- Removable cover over the electronics bay of a survey drone; one per aircraft, 60 a year.
- Datum: fuselage centreline, y aft, z up from the shells' seam.
- It lies in a recess 3.3 mm deep whose floor runs from y = 236 to 490. At both ends the recess wall slopes outward by 2.2 mm as it rises. Along both sides the recess stops at a ledge at z = 42.
- Its outside continues the fuselage's surface: half width 103 mm and height 92 at y = 150, 95 and 84 at y = 320, 85 and 74 at y = 480.
- A foam seal on the recess floor needs 2 mm when pressed.
- Two clips hold it at the rear and a sliding bolt at the front. Two stiffening bows are bonded under it at y = 275 and 375.
- Suction in flight: about 20 N over the whole cover.
- Opened by hand in the field, in rain and sun.

The cover continues a surface that curves both ways, so it is vacuum-formed, in ASA for the weather. The recess is 3.3 mm deep and the foam keeps 2 mm, which leaves 1.3 mm for the sheet to finish flush.

The gaps need care, because a formed edge that touches the recess would hold the cover off its seal. The lower end edges lie part way up the slopes, 0.55 mm clear of them along y, which is 0.46 mm square to the slope. That makes the piece 255.6 mm long, from y = 235.2 to 490.8. The side edges stop at z = 42.55, again 0.55 mm above the ledge.

There are no holes, lips or hinges. Clips and bolt bear on the plain ends, so water has no way in except past the foam. The bonded bows hold the curve between the ends, so the sheet needs no formed ribs.

The part in CadQuery (millimetres):

```python
"""Rear hatch."""

import math
import cadquery as cq

NOSE, NOSE_SEAM, TAIL_SEAM, TAIL_END = -655, -527, 646, 964
GIRTHS = [  # station, half width, depth below and height above the datum
    (NOSE, 0, 0, 0), (-640, 33, 28, 25), (-600, 60, 51, 46), (NOSE_SEAM, 84, 72, 66), (-430, 97, 87, 81),
    (-310, 104, 96, 91), (-170, 107, 100, 96), (-20, 107, 101, 96), (150, 103, 98, 92), (320, 95, 90, 84),
    (480, 85, 78, 74), (TAIL_SEAM, 70, 62, 62), (810, 50, 46, 46), (TAIL_END, 28, 28, 28)]
FULL_TOP, FLANK_LEAN = 2.2, 0.04
SHELL = 1.3
SEAL = 2

FRONT, REAR = 236, 490
EDGE = 42  # height of its side edges
HATCH_GAP, RAMP = 0.55, 2.2  # the ends of a recess slope

LINES = cq.Edge.makeSpline(
    [cq.Vector(*row[1:]) for row in GIRTHS],
    parameters=[math.sqrt(row[0] - NOSE) for row in GIRTHS],
)


def girth(y, inset=0.0):
    """Half width, depth and height at a station, so far inside the skin."""
    sizes = lambda s: LINES.positionAt(math.sqrt(s - NOSE), mode="parameter")
    slopes = (sizes(y + 0.05) - sizes(y - 0.05)) * 10
    return [v - inset * math.hypot(1, slope) for v, slope in zip(sizes(y).toTuple(), slopes.toTuple())]


def skin_point(y, angle, inset=0.0):
    """Angle 0 is the flank at +x, 90 the spine, 180 the flank at -x."""
    half, _, height = girth(y, inset)
    c, s = math.cos(math.radians(angle)), math.sin(math.radians(angle))
    fade = min(1, (TAIL_END + 20 - y) / 200)  # the tail cone ends round
    full = 2 + (FULL_TOP - 2) * fade * (2 - fade)
    reach = (abs(c) ** full + abs(s) ** full) ** (-1 / full)
    z = height * s * reach
    return cq.Vector((half - FLANK_LEAN * abs(z)) * c * reach, y, z)


def girth_wire(y, inset=0.0):
    arc = cq.Edge.makeSpline([skin_point(y, 9 * k, inset) for k in range(21)], parameters=list(range(21)))
    return cq.Wire.assembleEdges([arc, cq.Edge.makeLine(arc.endPoint(), arc.startPoint())])


def hull(y0, y1, inset=0.0):
    """The half of the fuselage above the datum, between two stations."""
    t0, t1 = math.sqrt(y0 - NOSE), math.sqrt(y1 - NOSE)
    count = max(3, round((t1 - t0) * 1.1))
    return cq.Solid.makeLoft(
        [girth_wire(NOSE + (t0 + (t1 - t0) * k / count) ** 2, inset) for k in range(count + 1)]
    )


over = RAMP * SEAL / (SHELL + SEAL) - HATCH_GAP  # its lower edge lies part way up the slope
y0, y1, z0 = FRONT - over, REAR + over, EDGE + HATCH_GAP

result = (
    cq.Workplane("XY", origin=(0, y0, z0))
    .box(300, y1 - y0, 150 - z0, centered=(True, False, False))
    .intersect(cq.Workplane(obj=hull(y0 - 2, y1 + 2)))
    .cut(cq.Workplane(obj=hull(y0 - 3, y1 + 3, SHELL)))
)
```
